- Gives an ROV's heavy stern at least 80 g of lift, acting as high as possible.
- Datum: hull axis; heights up, stations aft.
- Surrounding shell: 93 mm bore. A rib ends at station 172.9, and the next part begins at 208.
- Two motor cans, 25.5 mm across, reach into it from aft, 23 mm either side of the axis. Water must reach them all round.
- A cable fitting with a 16 mm head, centred 8 mm off each can's axis, must pass through the same opening at assembly.
- A post, 6 mm hexagon, stands 18 mm above the axis. The part is threaded over it from aft.
- Fittings below reach up to 17 mm under the axis.
- Air must pass over its top.
- Depth 25 m, fresh and sea water.
- Yearly need: 30.

Lift that fades with depth would sink the stern, so the float is rigid closed-cell PVC foam of 100 kg/m³. It is one outline, 35 mm thick, routed from sheet.

The outline follows the shell with 0.1 mm of play and runs from 14 mm below the axis, 3 mm clear of the fittings, to 44 mm above. The flat top leaves 2.5 mm under the crown for air. The volume is about 103 cm³. Less the foam's own 10 g, that lifts some 93 g in fresh water.

The two pockets are 32.6 mm across. The cable fitting sets this: its head reaches 16 mm from the can's axis, and the pocket's radius is 16.3 mm. Round the can the same pocket leaves 3.5 mm for cooling water. The post's hole is 7 mm, just over the hexagon's 6.9 mm corners, so the post keeps the float from shifting.

The model, in OpenSCAD:

```openscad
// Motor float. Z runs aft from its front face, which lies at station 173; X runs to starboard and Y up from the hull axis.

$fn = 192;

HULL_D = 100;
SHELL_WALL = 3.5;
SHELL_BORE = HULL_D - 2 * SHELL_WALL;
AIR_WAY = [28, 44];  // for air along the crown: its width in the shell's ribs, and the height of its floor, the float's flat top
FLOAT_D = SHELL_BORE - 0.2;
MOTOR_FLOAT = [173, 35];  // station and thickness; it lies between a rib and the next part
MOTOR_FLOAT_BASE = -14;
MOTOR_POCKET_D = 32.6;  // passes motor can and cable fitting
POSTS = [[0, 18], [-8, -37], [8, -37]];
POST_HOLE_D = 7;  // in the motor float
STERN_Y = 23;
DUCTS = [[-STERN_Y, 0], [STERN_Y, 0]];

// The shell's bore between two heights.
module crown_segment(bottom, top) {
    intersection() {
        circle(d = FLOAT_D);
        translate([-HULL_D / 2, bottom])
            square([HULL_D, top - bottom]);
    }
}

// The float's outline, with the post's hole and the motors' pockets; water reaches the motors all round.
module round_the_motors() {
    difference() {
        crown_segment(MOTOR_FLOAT_BASE, AIR_WAY[1]);
        for (duct = DUCTS)
            translate(duct)
                circle(d = MOTOR_POCKET_D);
        translate(POSTS[0])
            circle(d = POST_HOLE_D);
    }
}

linear_extrude(height = MOTOR_FLOAT[1])
    round_the_motors();
```
